This is the cover over the front half of a tote robot's base. x is from the centreline, y from the drive axle toward the tail, z from the floor.

- Its rim meets side skirts with tops at z = 184.5, which end at y = -450. Ahead of them the nose skirt stops at z = 130, and the rim hangs over the laser scanner's groove, 50 mm deep, which must stay open. The skirts are 970 mm wide, with a nose arc of R770 about y = -15 and R115 corners.
- A rear cover starts at y = 137, its top at z = 255 there.
- Frame bars with tops at z = 218 cross at y = -560 and 85.
- The lift comes down to z = 228 within x ±276 near y = 50, and to z = 260 at x = ±295.
- Electrical units below, y -432 to -90, must be reachable. A 3 mm steel panel, 544 mm wide, will close the opening, held by screws into the bars at x = ±228.
- It carries a 22 mm stop button with a 60 mm collar, and a light strip on each nose corner with one lead.
- 200 a year; no large press tools.

A cover almost a metre wide, at 200 a year, suits vacuum forming: one single-sided mould and 4 mm ABS sheet. The walls have 3 degrees of draft and the top edges a 15 mm radius, so the sheet leaves the mould and does not thin sharply at corners.

The top is at z = 255, 5 mm below the lift's side plates, and falls 2.5 degrees toward the nose. The lift's middle comes lower, to 228, so the deck has a recess there with its floor at z = 222. The steel panel on it ends at 225, 3 mm clear. The recess runs forward to y = -595, so that its floor rests on both frame bars. Its sides lean 35 degrees from the vertical.

A routed opening, 490 x 595 mm, gives access to the units. The stop button sits at the left nose corner, where its collar just fits on the flat inside the edge radius. Two 80 x 20 mm slots are routed beside the recess.

The part in CadQuery (millimetres):

```python
"""Front deck."""

from math import cos, radians, sin, tan
import cadquery as cq

CLEAR = {2: 2.6, 3: 3.4, 4: 4.5, 5: 5.5, 6: 6.6, 8: 9, 10: 11, 16: 16.5, 22: 22.5}


def mirrored(points):
    return [*points, *[(-u, v) for u, v in points]]


HALF_WIDTH, CORNER_R, NOSE_R, NOSE_CENTRE, NOSE_ANGLE = 485, 115, 770, 15, 33
RIM_Z = 185
DECK_T, DECK_DRAFT, DECK_EDGE, DECK_SEAM = 4, 3, 15, 137
FRONT_DECK_Z, DECK_KNEE, DECK_SLOPE = 255, -300, 2.5
RECESS_X, RECESS_Y, RECESS_Z, RECESS_DRAFT = 280, -595, 222, 35
HATCH = (-245, 245, -535, 60)
FRONT_SLOT = (385, -450)
SLOT_SIZE = (80, 20)
PANEL_SCREWS = mirrored([(228, -560), (228, 85)])
DECK_STOP = (436, -515)
LIGHT_Z = 206
LIGHT_LEAD = 6


def end_line(inset=0, half=HALF_WIDTH, radius=NOSE_R, angle=NOSE_ANGLE):
    """The corners of the base's rounded tail, so far inside its skin."""
    apex = NOSE_CENTRE + (radius - inset) / cos(radians(angle))
    knee = apex - (half - inset) * tan(radians(angle))
    return [(half - inset, knee), (0, apex), (inset - half, knee)]


def nose_plan(start, inset=0):
    """The deck's rounded plan, from start to the nose at -y."""
    (x, knee), (_, apex), _ = end_line(inset)
    return (
        cq.Sketch()
        .polygon([(x, start), (-x, start), (-x, -knee), (0, -apex), (x, -knee), (x, start)])
        .vertices("(<X or >X) and (not >Y)")
        .fillet(CORNER_R - inset)
        .reset()
        .vertices("<Y")
        .fillet(NOSE_R - inset)
        .reset()
    )


def front_deck_body(wall=0.0, bottom=RIM_Z, end=DECK_SEAM - 1):
    """The front deck as a solid; with wall, the room inside it."""
    inset = wall / cos(radians(DECK_DRAFT)) - (RIM_Z - bottom) * tan(radians(DECK_DRAFT))
    body = (
        cq.Workplane("XY", origin=(0, 0, bottom))
        .placeSketch(nose_plan(400, inset))
        .extrude(300 - bottom, taper=DECK_DRAFT)
    )

    top = FRONT_DECK_Z - wall
    slope = radians(DECK_SLOPE)
    knee = DECK_KNEE + wall * tan(slope / 2)
    bend = (600 - wall) * tan(slope / 2)
    above = (
        cq.Workplane("YZ")
        .moveTo(500, top)
        .lineTo(knee + bend, top)
        .tangentArcPoint((knee - bend * cos(slope), top - bend * sin(slope)), relative=False)
        .lineTo(knee - 600, top - 600 * tan(slope))
        .lineTo(knee - 600, 400)
        .lineTo(500, 400)
        .close()
        .extrude(600, both=True)
    )
    behind = cq.Workplane("XY", origin=(0, end, 0)).box(1200, 600 - end, 400, centered=(True, False, False))
    body = body.cut(above).cut(behind)

    def on_top_edge(e):
        box = e.BoundingBox()
        return box.zmin > RECESS_Z and box.ymin < end - 1 and abs(box.xlen - 2 * HALF_WIDTH) > 50

    body = body.edges().filter(on_top_edge).fillet(DECK_EDGE - wall)

    grow = wall * tan(radians(45 - RECESS_DRAFT / 2))
    front, foot = RECESS_Y - grow, RECESS_Z - wall
    recess = (
        cq.Workplane("XY", origin=(0, (front + 400) / 2, foot))
        .placeSketch(cq.Sketch().rect(2 * (RECESS_X + grow), 400 - front).vertices().fillet(25 + grow).reset())
        .extrude(60, taper=-RECESS_DRAFT)
    )
    body = body.cut(recess)

    # the recess's rim, then its foot
    x, y = RECESS_X + 40, RECESS_Y - 40
    rim_box = cq.selectors.BoxSelector((-x, y, RECESS_Z + 8), (x, end + 1, 400), boundingbox=True)
    foot_box = cq.selectors.BoxSelector((-x, y, foot - 1), (x, end - 1, foot + 1))
    return body.edges(rim_box).fillet(9 - wall).edges(foot_box).fillet(4 + wall)


deck = front_deck_body().cut(front_deck_body(DECK_T, RIM_Z - 10, DECK_SEAM + 10))

x0, x1, y0, y1 = HATCH
deck = deck.cut(
    cq.Workplane("XY")
    .center((x0 + x1) / 2, (y0 + y1) / 2)
    .rect(x1 - x0, y1 - y0)
    .extrude(300)
    .edges("|Z")
    .fillet(15)
)
deck = deck.cut(cq.Workplane("XY").pushPoints(mirrored([FRONT_SLOT])).slot2D(*SLOT_SIZE, 90).extrude(300))
deck = deck.cut(cq.Workplane("XY").pushPoints(PANEL_SCREWS).circle(CLEAR[6] / 2).extrude(300))

# the deck stop's hole stands square to the sloping deck
stop_z = FRONT_DECK_Z - (DECK_KNEE - DECK_STOP[1]) * tan(radians(DECK_SLOPE))
stop_plane = cq.Plane(
    origin=(*DECK_STOP, stop_z),
    xDir=(1, 0, 0),
    normal=(0, -sin(radians(DECK_SLOPE)), cos(radians(DECK_SLOPE))),
)
deck = deck.cut(cq.Workplane(stop_plane).circle(CLEAR[22] / 2).extrude(100, both=True))

# the lights' leads, along the bisectors of the two rounded corners at the nose
half_turn = radians((90 - NOSE_ANGLE) / 2)
corner_x, corner_y = end_line()[0]
for side in (1, -1):
    centre = cq.Vector(side * (corner_x - CORNER_R), CORNER_R * tan(half_turn) - corner_y, LIGHT_Z)
    way = cq.Vector(side * cos(half_turn), -sin(half_turn), 0)
    light_plane = cq.Plane(origin=centre + way * (CORNER_R + 5), xDir=(0, 0, 1), normal=way)
    deck = deck.cut(cq.Workplane(light_plane).circle(LIGHT_LEAD / 2).extrude(-20))

result = deck
```
